A robot's mast rises through an opening in its raised top cover. This piece closes the opening in front of the mast. Datum: x from the centreline, y aft from the wheel axle, z from the floor.

- Opening: 144 mm wide, open at the front. The cover beside it is at z = 265 as far aft as y = −212, then rises in an S-curve to z = 288 at y = −168 and runs level from there. The shell's roof below is at z = 258; its front edge is at y = −279.
- Two mast legs pass upward at x = −49 to −24 and x = 25 to 58, from y = −218 aft.
- Between them turns a drum 94 mm across, on an axis at y = −180, z = 330.
- A flat lid continues aft from y = −167.5.
- Two M3 spacers at x = ±66, y = −205 end at z = 285.
- No forward-facing step above 5 mm, so that nothing catches.
- 150 a year; people lean on it.

The piece needs a curved front, side walls and deep cut-outs, at a number that does not carry a mould. Printed PA12 gives all of that in one shell.

It is 143 mm wide, which leaves 0.5 mm each side. From a 4 mm high nose at y = −272 an arc rises to the full height at y = −222, then the top runs level to y = −168 and meets the lid. The top is 3 mm thick, so it rests on the spacers at 285 and ends flush with the lid at 288. Further forward its sides stand above the cover, by 23 mm at y = −222. The side walls are 2 mm, which lets the spacers stand inside them.

Slots clear the legs by 1.5 mm. Between them the top stops at y = −205, because at that height the drum reaches forward to about −201. Two countersunk M3 holes hold it, with no head left proud. The underside and rear are open, so it slides in from the front.

CAD program (build123d, mm):

```python
"""Cowl."""

import math
from functools import cache
from build123d import *

CUT = Mode.SUBTRACT
ALONG_X = Plane.YZ
SIDES = (-1, 1)
CENTRE = [(0, 0)]
CLEAR = {2: 2.4, 2.5: 2.9, 3: 3.4, 4: 4.5, 5: 5.5, 6: 6.6, 8: 9}
SUNK_HEAD = 2.24  # ISO 10642, times the thread
SKIN = 3
SPINE_Z = 258
INLAY_HALF = 72
BAND_Z = 288
RISE_TO = -168
LID_SCREWS, COWL_SCREWS = ([(s * 66, y) for s in SIDES for y in rows] for rows in ((-125, 0, 125), (-205,)))
SHOULDER_Y = -180
LID_T = 3
LEG_WIDTH = 76
RIGHT_CHEEK = (25, 55)
LEFT_CHEEK = (-46, -24)


def rod(d, z0, z1, at=CENTRE, plane=Plane.XY, mode=Mode.ADD):
    with BuildSketch(plane.offset(z0)) as sketch:
        with Locations(*at):
            Circle(d / 2)
    extrude(sketch.sketch, amount=z1 - z0, dir=plane.z_dir, mode=mode)


def bore(d, z0, z1, at=CENTRE, plane=Plane.XY):
    rod(d, z0, z1, at, plane, CUT)


def block(x0, x1, y0, y1, z0, z1, radius=0, plane=Plane.XY, mode=Mode.ADD):
    with BuildSketch(plane.offset(z0)) as sketch:
        with Locations(((x0 + x1) / 2, (y0 + y1) / 2)):
            Rectangle(abs(x1 - x0), abs(y1 - y0))
        if radius:
            fillet(sketch.vertices(), radius)
    extrude(sketch.sketch, amount=z1 - z0, dir=plane.z_dir, mode=mode)


def pocket(x0, x1, y0, y1, z0, z1, radius=0, plane=Plane.XY):
    block(x0, x1, y0, y1, z0, z1, radius, plane, CUT)


def cone(d, z, depth, at=CENTRE, plane=Plane.XY):
    """A 90 degree cone, d across at z, that narrows toward z + depth."""
    radii = (d / 2, d / 2 - abs(depth))
    with Locations(*(plane.location * Pos(u, v, z + depth / 2) for u, v in at)):
        Cone(*(radii if depth > 0 else radii[::-1]), abs(depth), mode=CUT)


def countersink(m, z0, z1, at=CENTRE, plane=Plane.XY):
    bore(CLEAR[m], z0, z1, at, plane)
    cone(SUNK_HEAD * m, z0, math.copysign(0.62 * m, z1 - z0), at, plane)


def fork_opening():
    reach = LEG_WIDTH / 2 + 1.5
    for x0, x1 in ((LEFT_CHEEK[0] - LID_T, LEFT_CHEEK[1]), (RIGHT_CHEEK[0], RIGHT_CHEEK[1] + LID_T)):
        pocket(x0 - 1.5, x1 + 1.5, SHOULDER_Y - reach, SHOULDER_Y + reach, SPINE_Z, BAND_Z, 2)
    pocket(LEFT_CHEEK[0], RIGHT_CHEEK[1], SHOULDER_Y - 25, SHOULDER_Y + reach, SPINE_Z, BAND_Z)


@cache
def make_cowl():
    """The black inlay in front of the shoulder."""
    half, nose, crest = INLAY_HALF - 0.5, -272, -222
    with BuildPart() as part:
        for wall, mode in ((0, Mode.ADD), (SKIN, CUT)):
            with BuildSketch(ALONG_X):
                with BuildLine():
                    Polyline((crest, BAND_Z - wall), (RISE_TO, BAND_Z - wall), (RISE_TO, SPINE_Z), (nose + wall, SPINE_Z), (nose + wall, SPINE_Z + 4 - wall / 2))
                    TangentArc((crest, BAND_Z - wall), (nose + wall, SPINE_Z + 4 - wall / 2), tangent=(-1, 0))
                make_face()
            extrude(amount=half - wall * 2 / 3, both=True, mode=mode)
        countersink(3, BAND_Z, SPINE_Z, COWL_SCREWS)
        fork_opening()
    return part.part


result = make_cowl()
```
